We need the piece that holds the two long beams of a robot's floor track parallel. The beams are mild steel hollow sections, 150 mm high with 5 mm walls and 10 mm corner radii, and their facing sides are 560 mm apart. Take the beams' underside as datum. The carriage carries stop plates that sweep between the beams with their lower edge at 110 mm, so stay below that, and don't hang under the beams. When the robot swings and brakes hard, the carriage can push one beam sideways with 4.5 kN, in either direction. The push comes in at the beam's rail, 183 mm above the datum. The joint must also keep the frame square while it is clamped for milling. Workshop floor, metal dust, no water to speak of. Each track has four, so 800 a year.

The tie has to span 560 mm, pass under the stop plates and keep two beams square.

I saw it from 100 × 100 × 4 hollow section in S235, square at both ends, and weld it to the beams along its top and sides, where their walls are flat. Sawing is the only operation. The steel matches the beams, and 4 mm against their 5 mm wall welds without trouble.

Strength is no issue. With its round corners the section has 1,495 mm², so 4.5 kN gives 3 MPa. The push comes in 133 mm above the tie's middle, so it also bends the tie, with 4.5 kN × 133 mm = 600 N m if one tie takes it all. On a section modulus of 45,300 mm³ that adds 13 MPa. The sum is 16 MPa, and S235 yields at 235. The size is there for stiffness. A tall, closed section gives each joint a U-shaped weld, which resists both racking and twist. Set level with the beams' underside, it leaves 10 mm below the stop plates.

A solid bar of the same outside would weigh 44 kg; this weighs about 7 kg. The length is exactly the beams' spacing, so the ties also set the gauge when the frame is tacked together.

CAD program (FreeCAD, mm):

```python
"""Cross tie, along x and centred on the origin; the beams' underside is at z = -50."""

import FreeCAD as App
import Part
from FreeCAD import Vector

BEAM_Y = 330
BEAM = (100, 150, 5)
TIE = (100, 100, 4)


def bar(length, width, height, radius):
    box = Part.makeBox(length, width, height, Vector(-length / 2, -width / 2, -height / 2))
    long_edges = [e for e in box.Edges if abs(e.CenterOfMass.x) < 0.001]
    return box.makeFillet(radius, long_edges)


TIE_L = 2 * BEAM_Y - BEAM[0]
size = TIE
length = TIE_L

width, height, wall = size
tube = bar(length, width, height, 2 * wall).cut(
    bar(length, width - 2 * wall, height - 2 * wall, wall)
)

result = tube
Part.show(result)
```
